This shaft joins the lower and upper stages of a scissor lift table at their front ends. We need 2,000 a year.

- Datum: the table's middle plane; both sides are alike.
- Two lower arms, 12 mm thick, have their inner faces at 123 mm and reamed 25 mm holes for the shaft.
- Between them lies the upper stage's cross tube, 244 mm long with a 26 mm bore. A lined bush, 25 mm inside and 20 mm long, sits flush in each end and turns on the shaft.
- The shaft goes in from one side, through arms and tube, once the stages are stacked. It must come out again for repair.
- It has to keep the arms from spreading without pinching them against the tube.
- Each arm loads it with up to 19 kN, and the bush beside it pushes back. At 1.5 times that load it must not take a set.
- Dry indoor air; the bushes get no grease.

Bending between arm and bush decides the steel. The middle of the arm is at 129 mm and that of the bush at 112 mm, so the moment is 19 kN x 17 mm = 323 Nm. On a 24.9 mm shaft that makes 213 MPa, and 320 MPa at 1.5 times the load. S355 would be left with hardly any margin, so the shaft is quenched and tempered 42CrMo4.

The body is 270 mm long and ends level with the outer faces of the arms. The arms therefore bear on the full diameter, not on a thread. Each end is turned down to an M16 thread, 27 mm long, for a washer and lock nut. The nuts tighten against the shaft's own shoulders. Without these they would draw the arms in over the 1 mm gaps and jam them on the tube.

Nothing is thicker than the body, so the shaft slides through from either side. The body is ground to run in the bushes with 0.1 mm play, and the shaft is zinc plated. The thread ends have 1.5 mm chamfers to start the nuts.

The part in build123d (millimetres):

```python
"""Front shaft."""

from build123d import *

THICK_BAR = 12
SHAFT = 25
PLAY = 0.1
EDGE, THREAD_EDGE = 0.5, 1.5  # chamfers
MOUTH, MOUTH_L = 1.4, 2  # 20 degree lead-in for a seal: on the diameter, length
INSIDE = 123
LOWER_OUTSIDE = INSIDE + THICK_BAR
SHAFT_THREAD, STUD_L = 16, 27
FLIP, STANDING = Rot(180, 0, 0), (Align.CENTER, Align.CENTER, Align.MIN)


def turned(steps, bores=(), grooves=(), start=0, edge=EDGE, mouths=False):
    """Steps and bores are (diameter, end) along z; grooves are (diameter, start, width) on the outside."""
    def stairs(rows):
        starts = [start] + [end for _, end in rows]
        return [(d / 2, z) for (d, end), begin in zip(rows, starts) for z in (begin, end)]
    with BuildPart() as piece:
        with BuildSketch(Plane.XZ) as section:
            outer = stairs(steps)
            Polygon(*outer, *reversed(stairs(bores or [(0, steps[-1][1])])), align=None)
            chamfer([section.vertices().sort_by_distance(end)[0] for end in (outer[0], outer[-1])], edge)
            for d, z, width in grooves:
                with Locations((d / 2, z)):
                    Rectangle(d, width, align=Align.MIN, mode=Mode.SUBTRACT)
        revolve(axis=Axis.Z)
        if mouths:
            bore, length = bores[-1]
            with Locations(Pos(), Pos(0, 0, length) * FLIP):
                Cone((bore + MOUTH) / 2, bore / 2, MOUTH_L, align=STANDING, mode=Mode.SUBTRACT)
    return piece.part


shoulder = LOWER_OUTSIDE

result = turned([(SHAFT_THREAD, -shoulder), (SHAFT - PLAY, shoulder), (SHAFT_THREAD, shoulder + STUD_L)],
              start=-shoulder - STUD_L, edge=THREAD_EDGE)
```
